Design the top plate of a small indoor tracked robot; 500 are needed a year. Measured rearward (x) from the drive axis and sideways (y) from the centreline, it rests on side flanges that lie 46 to 58 mm out, and takes M3 screws at x = 7, 37 and 100, y = ±51. A sensor bracket hangs under its front from two M3 screws at x = -13, y = ±9.5. On the centreline it must accept a standard servo (body 41 × 20 mm, screws on 49 × 10 mm) or a micro servo (body 23 × 12.5 mm, screws 28 mm apart), both hanging through it, and the customer's leads must come up from below. The worst load is 1.5 kg standing at mid-span.

A flat plate on two side supports needs no bends, so I laser-cut it from 1.9 mm 5052 sheet, then deburr and anodise it. At 500 a year a press tool would not pay.

The load gives 14.7 × 102 / 4 = 375 N mm across the 102 mm between screw rows. The land behind the standard servo's window is 27.5 mm long on the centreline. Alone it would see 375 / (27.5 × 1.9² / 6) = 23 MPa, far below the alloy's yield of about 160 MPa.

The servo windows are 42.5 × 20.5 and 24.5 × 13 mm, centred at x = 59.2 and 12.2. Slots run out of the micro window's ends for its screws; the standard servo has four 3.5 mm holes. An unused window passes the leads.

The plate is 108.4 mm wide at the screws, which leaves 1.5 mm outside their 3.4 mm holes. Further holes at the front and holes and slots at the rear complete it.

The model, in CadQuery:

```python
"""Deck."""

import math
import cadquery as cq

LEFT, RIGHT = -1, 1
SIDES = {LEFT: "left", RIGHT: "right"}
SHEET = 1.9  # the stock gauge for 2 mm
M3_CLEAR = 3.4
DECK_HALF = [(-14, 4, 1), (-19.5, 4, 0.8), (-19.5, 41, 2), (-1.5, 54.2, 2), (47, 54.2, 2), (49, 47.5, 2), (85.5, 47.5, 2),
             (88.5, 54.2, 2), (118.5, 54.2, 2), (118.5, 7.5, 1), (113, 5, 2)]
DECK_SCREW_X, DECK_SCREW_Y = (7, 37, 100), 51
FRONT_ROW_X, FRONT_HOLE_Y, FRONT_HOLE_D = -13, (21.5, 36.5), 6.2
SERVO_X, SERVO_WINDOW, SERVO_HOLES, SERVO_HOLE_D, SERVO_SLOT = 59.2, (42.5, 20.5), (49, 10), 3.5, (52.5, 3)  # standard servo
MICRO_X, MICRO_WINDOW, MICRO_SLOT = 12.2, (24.5, 13), (33.5, 2.5)  # 9 g servo
REAR_HOLES_X, REAR_HOLES, REAR_HOLE_D = 99, (12.5, 17), 4
REAR_SLOT_AT, REAR_SLOT = (113, 26), (4.5, 26)
BRACKET_SCREW_Y = 9.5


def outline(corners):
    """A plate inside straight sides; each corner is rounded to the radius in its third number."""
    plate = cq.Workplane("XY").polyline([(x, y) for x, y, _ in corners]).close().extrude(SHEET)
    for radius in sorted({r for _, _, r in corners}):
        points = [(x, y) for x, y, r in corners if r == radius]
        plate = (
            plate.edges("|Z")
            .filter(lambda e: any(math.dist((e.Center().x, e.Center().y), p) < 0.01 for p in points))
            .fillet(radius)
        )
    return plate


def both_sides(half):
    return [*half, *[(x, -y, *r) for x, y, *r in reversed(half)]]


def window_cutter(x, y, size):
    return cq.Workplane("XY", origin=(x, y, 0)).rect(*size).extrude(SHEET).edges("|Z").fillet(1.5)


deck = outline(both_sides(DECK_HALF))

for x, window, slot in ((SERVO_X, SERVO_WINDOW, SERVO_SLOT), (MICRO_X, MICRO_WINDOW, MICRO_SLOT)):
    deck = deck.cut(window_cutter(x, 0, window))
    deck = deck.cut(cq.Workplane("XY", origin=(x, 0, 0)).slot2D(*slot).extrude(SHEET))

for x, grid, d in ((SERVO_X, SERVO_HOLES, SERVO_HOLE_D), (REAR_HOLES_X, REAR_HOLES, REAR_HOLE_D)):
    deck = deck.faces(">Z").workplane(origin=(x, 0, 0)).rarray(*grid, 2, 2).hole(d)

for side in SIDES:
    screws = [(x, side * DECK_SCREW_Y) for x in DECK_SCREW_X] + [(FRONT_ROW_X, side * BRACKET_SCREW_Y)]
    deck = deck.faces(">Z").workplane(origin=(0, 0, 0)).pushPoints(screws).hole(M3_CLEAR)
    front = [(FRONT_ROW_X, side * y) for y in FRONT_HOLE_Y]
    deck = deck.faces(">Z").workplane(origin=(0, 0, 0)).pushPoints(front).hole(FRONT_HOLE_D)
    deck = deck.cut(window_cutter(REAR_SLOT_AT[0], side * REAR_SLOT_AT[1], REAR_SLOT))

result = deck
```
